- A plate round a stool's column that holds the seat's height by tilting and biting, and frees the column when level.
- Datum: the column's axis and the underside of the level plate.
- Column: 37.8 mm, hard chromed.
- Behind: a fixed hook, 6.35 mm wide. Its jaw supports the plate from 40 to 50 mm out, its upright back starts at 50 mm, and its roof is 6.8 mm up.
- In front: a sheet bracket 30 mm wide stands on the plate, held by two 3 mm rivets 19 mm apart and 38.5 mm out. A spring presses it down with 167 N, 50 mm out.
- A guide bush starts 7 mm up.
- Load: 1,100 N down the column, 1,500 N once. It must hold at a friction of 0.10.
- Hand cream may reach it. 3,000 a year.

To hold itself, the plate needs the height between its biting edges to stay below 2 × 0.10 × 40 = 8 mm. That limits the thickness. At 6 mm, with a 37.9 mm bore, the edges stand about 7.2 mm apart under load, so it grips from a friction of 0.09. It also fits below the guide bush.

The price is a pinch of about 8 kN. With 62 mm outside, each side of the ring is 12 mm wide and bears about 0.18 × 8,000 × 25/145 + 4,000/72 ≈ 305 MPa. The edges must also stay sharp. The ring is therefore C45, laser cut, drilled for the rivets while soft, hardened, then ground on its faces and in its bore.

The heel is 28 mm wide and notched. The notch straddles the hook's back with 0.8 mm on each side, which stops the ring from turning with the column. The tail ends 50 mm out, under the spring.

The model, in FreeCAD:

```python
"""Lock ring. Flat and hard: a notched heel behind the column, and a tail in front that the sheet bracket is riveted to."""

import math
import FreeCAD as App
import Part
from FreeCAD import Vector

rivet_play = 0.1
column_d = 38
column_play = 0.2
ring_d = 62
ring_t = 6
tail_w = 30
ear_r = 50
ring_play = 0.1
heel_w = 28
heel_end = 52
heel_notch = 45
hook_play = 0.8
rivet_d = 3
rivet_pitch = 19
rivet_r = 38.5
bar_t = 6.35
rivet_hole = rivet_d + rivet_play  # the standard hole for a DIN 660 rivet, which swells to fill it
ground_d = column_d - column_play
ring_bore = ground_d + ring_play
rivet_places = [(side * rivet_pitch / 2, -rivet_r) for side in (1, -1)]

notch = bar_t / 2 + hook_play


def rim(angle):
    """The point of the rim at an angle in degrees."""
    a = math.radians(angle)
    return Vector(ring_d / 2 * math.cos(a), ring_d / 2 * math.sin(a), 0)


def tangent_at(angle, x):
    """The point at x on the tangent that leaves the rim at an angle in degrees."""
    a = math.radians(angle)
    return Vector(x, (ring_d / 2 - x * math.cos(a)) / math.sin(a), 0)


front = tangent_at(-35, tail_w / 2)
back = tangent_at(40, heel_w / 2)
heel_corner = Vector(heel_w / 2, heel_end, 0)
notch_mouth = Vector(notch, heel_end, 0)
notch_corner = Vector(notch, heel_notch, 0)
tail_corner = Vector(tail_w / 2, -ear_r, 0)

arc = Part.Arc(rim(-35), rim(2.5), rim(40)).toShape()
sides = Part.makePolygon([
    rim(40),
    back,
    heel_corner,
    notch_mouth,
    notch_corner,
    Vector(0, heel_notch, 0),
    Vector(0, -ear_r, 0),
    tail_corner,
    front,
    rim(-35),
])
half = Part.Face(Part.Wire([arc] + sides.Edges)).extrude(Vector(0, 0, ring_t))

for corner, radius in (
    (back, 15),
    (heel_corner, 6),
    (notch_mouth, 1),
    (notch_corner, 1),
    (tail_corner, 1),
    (front, 15),
):
    middle = corner + Vector(0, 0, ring_t / 2)
    edge = min(half.Edges, key=lambda e: e.CenterOfMass.distanceToPoint(middle))
    half = half.makeFillet(radius, [edge])

ring = half.fuse(half.mirror(Vector(0, 0, 0), Vector(1, 0, 0))).removeSplitter()

holes = [Part.makeCylinder(ring_bore / 2, ring_t + 2, Vector(0, 0, -1))]
for x, y in rivet_places:
    holes.append(Part.makeCylinder(rivet_hole / 2, ring_t + 2, Vector(x, y, -1)))

result = ring.cut(holes)
Part.show(result)
```
